- Job: close a wound stator slot toward the rotor, and part the two coils in it, which belong to different phases.
- Datum: shaft axis and the slot's middle line.
- The slot is 60 long. Its liner's lips present a seat at 34.25 from the axis, with 3.6 open between them; the room there is 10.6 wide.
- The coils, of 0.63 wire, leave a lane 2.5 wide down the middle. The lined floor is at 42.2 on the middle line.
- The liner stands 2.5 out at each end.
- It goes in endways after winding, and varnish follows.
- 140 V between phases, pulsed; about 110 C.
- Twelve a motor, 240,000 a year.

Two jobs at right angles give a T. The head lies on the liner's lips and the web stands in the lane that the winding needle no longer needs. The section is constant, so the part is cut to length from an extruded profile of PBT-GF30 V0.

The head is 10 wide, which laps each lip by 3.2 and still leaves 0.3 at each side for sliding. It is only 0.5 thick, because it takes its height from the copper. The web is 0.8 thick, with 0.85 free on each side, so it doesn't scrape the wire on its way in. With a total height of 7.6 it ends 0.3 short of the floor, and no turn of one phase can slip under it to the other.

At 66 long it stands 3 out of the stack at each end, 0.5 past the liner.

The model, in CadQuery:

```python
"""Slot wedge. A T section: its head lies on the liner's lips, and its web stands in the needle's lane.

x = 0 on the lips' seat, 34.25 from the shaft axis, and x runs outward along the slot's middle line; z = 0 halfway along the slot.
"""

import cadquery as cq

SHEET, STATOR_SHEETS = 0.5, 120  # the stack is gauged under the press to 60 +-0.25, with a sheet more or less
WEDGE_T, WEDGE_W, WEDGE_WEB, WEDGE_H, WEDGE_OVERHANG = 0.5, 10, 0.8, 7.6, 3  # it laps each lip by 3.2, and its web parts the phases
STACK_LEN = STATOR_SHEETS * SHEET


def wedge_corners():
    half = [(0, WEDGE_W / 2), (WEDGE_T, WEDGE_W / 2), (WEDGE_T, WEDGE_WEB / 2), (WEDGE_H, WEDGE_WEB / 2)]
    return [(x, -y) for x, y in half] + half[::-1]


wedge = (
    cq.Workplane("XY")
    .polyline(wedge_corners())
    .close()
    .extrude(STACK_LEN / 2 + WEDGE_OVERHANG, both=True)
)

result = wedge
```
